A robot's hollow arm has two equal windows, each closed by a thin steel cover. This seal lies between cover and casting.

Measured from the window's centre:

- Window 64 × 120 mm, corner radius 16 mm.
- Cover 112 × 168 mm, corner radius 10 mm.
- Six M6 screws at x = ±44, y = 0 and ±72 mm.
- A steel ring round each screw, 10 mm outside and 2 mm thick, sets the gap.

It must keep out dust and splashes on a rough-milled face, stand oil mist, and last through several openings. The face is upright when the cover goes on, and the fitter has no hand free for six loose rings. 600 a year.

Six loose rings on an upright face would end up inside the arm, so the gasket carries them. Its holes are 9.7 mm for 10 mm rings; the foam grips them, and all seven pieces go on as one.

The material is closed-cell chloroprene foam, which stands oil and soaks up no water. At 3 mm thick in a 2 mm gap it is squeezed by a third, enough to follow milling marks. The rings stop it from being crushed flat, so it recovers when the cover comes off.

Outline and window follow cover and casting, which leaves a frame 24 mm wide. The holes lie in its middle, with about 7 mm of foam on either side, so the seal is unbroken inside and outside each screw. It is cut from sheet by water jet, which needs no die at this quantity. It must not be laser cut: chloroprene is about two fifths chlorine by weight, and gives off hydrogen chloride when burnt, which is toxic and corrodes the machine.

The part in FreeCAD (millimetres):

```python
"""Arm gasket."""

import FreeCAD as App
import Part
from FreeCAD import Vector

FOAM = dict(t=3, spacer={4: (4.3, 8), 6: (6.4, 10)}, grip=0.3)  # closed-cell gaskets, squeezed by a third: their covers are drawn down on spacer rings or a rim

ARM_COVER = dict(window=(64, 120), size=(112, 168), screw=6,  # over the core's windows in the far side
                 screw_at=[(x, y) for x in (-44, 44) for y in (-72, 0, 72)])


def centred(size, t, r=5):
    """A plate with round corners, centred on the origin."""
    plate = Part.makeBox(size[0], size[1], t, Vector(-size[0] / 2, -size[1] / 2, 0))
    corners = [e for e in plate.Edges if e.BoundBox.ZLength > t / 2]
    return plate.makeFillet(r, corners)


def gasket(outline, window, screw, screw_at):
    """Drawn at its free thickness; its holes grip the spacer rings."""
    d = FOAM["spacer"][screw][1] - FOAM["grip"]
    holes = [Part.makeCylinder(d / 2, FOAM["t"], Vector(x, y, 0)) for x, y in screw_at]
    return outline.cut([window] + holes)


c = ARM_COVER

result = gasket(centred(c["size"], FOAM["t"], r=10), centred(c["window"], FOAM["t"], r=16), c["screw"], c["screw_at"])
Part.show(result)
```
